An arm is wanted to turn the cam of a tool post by hand. It starts at a spot face in the cam's cap, 12.7 mm across, centred 23.5 mm from the cam's axis, and rises outward at 14 degrees. The M8 hole there is countersunk to 8.4 mm and breaks into the cap's bore 11.8 mm further in, where a fixed tube stands; the arm must not touch it.

The outer end carries a bought knob, 30 mm long, with an M8 thread 20 deep. A pull of 100 N at the knob's middle must give at least 13 N m, and the knob's end must stay within 165 mm of the axis. Someone will pull with 250 N one day. The arm comes out now and then for greasing, so it needs a hold for a spanner. Coolant and oily hands; 3,000 a year.

With 95 mm between shoulders, the knob's middle is 23.5 + (95 + 15) x cos 14 = 130 mm from the axis, which gives 13 N m. The knob's end sweeps 147 mm.

It is 7/16 inch bright bar, 11.1 mm, which fits the spot face; only the ends are turned and threaded. The cap end is 10.5 long and stops about half a millimetre short of the bore. The knob end is 19.5, so the knob seats on its shoulder.

The weak point is the thread relief at the cap, 6.25 mm thick. At 250 N it would see 250 x 110 / 24 = 1,150 N/mm2 if it bent alone, near the breaking strength of 42CrMo4 at 35 HRC. So the shoulder must be drawn tight, at 15 N m, to share the bending, and the relief has a 0.8 mm radius. This needs a pull test. Two flats, 9 mm apart, take the spanner. The arm is hardened, tempered and blackened.

The model, in FreeCAD:

```python
"""Handle: origin at the shoulder that seats on the cap's spot face, z along the arm toward the knob."""

import FreeCAD as App
import Part
from FreeCAD import Vector

handle_d, handle_len = 7 / 16 * 25.4, 95  # bright bar
handle_thread, handle_pitch, cap_end_len = 8, 1.25, 10.5    # M8, drawn tight on its shoulder
flats_af, flats_from, flats_len = 9, 6, 11
knob_end_len = 19.5
relief_pitches, relief_under = 2, 0.7   # thread reliefs: length and depth in pitches
neck_r = 0.8


def turned(*points, necks=()):
    """The section of a turned piece, from (radius, z); necks: the square corners that have a radius."""
    corners = [Vector(r, 0, z) for r, z in points]
    edges, last = [], corners[0]
    for i in range(1, len(corners)):
        corner = corners[i]
        if points[i] in necks:
            to_last = (corners[i - 1] - corner).normalize() * neck_r
            to_next = (corners[i + 1] - corner).normalize() * neck_r
            start, end = corner + to_last, corner + to_next
            centre = corner + to_last + to_next
            middle = centre + (corner - centre).normalize() * neck_r
            edges.append(Part.LineSegment(last, start).toShape())
            edges.append(Part.Arc(start, middle, end).toShape())
            last = end
        else:
            edges.append(Part.LineSegment(last, corner).toShape())
            last = corner
    edges.append(Part.LineSegment(last, corners[0]).toShape())
    return Part.Face(Part.Wire(edges))


def threaded_end(d, pitch, length):
    """(radius, distance from the shoulder) along a threaded end with its relief and chamfer."""
    relief, deep = relief_pitches * pitch, relief_under * pitch
    return [(d / 2 - deep, 0), (d / 2 - deep, relief - deep), (d / 2, relief), (d / 2, length - deep), (d / 2 - deep, length)]


cap_end = [(r, -z) for r, z in threaded_end(handle_thread, handle_pitch, cap_end_len)]
knob_end = [(r, handle_len + z) for r, z in threaded_end(handle_thread, handle_pitch, knob_end_len)]
section = turned((0, -cap_end_len), *cap_end[::-1], (handle_d / 2, 0), (handle_d / 2, handle_len),
                 *knob_end, (0, handle_len + knob_end_len), necks=(cap_end[0], knob_end[0]))
handle = section.revolve(Vector(0, 0, 0), Vector(0, 0, 1), 360)

# spanner flats
for x in (flats_af / 2, -flats_af / 2 - handle_d):
    handle = handle.cut(Part.makeBox(handle_d, handle_d * 2, flats_len, Vector(x, -handle_d, flats_from)))

result = handle
Part.show(result)
```
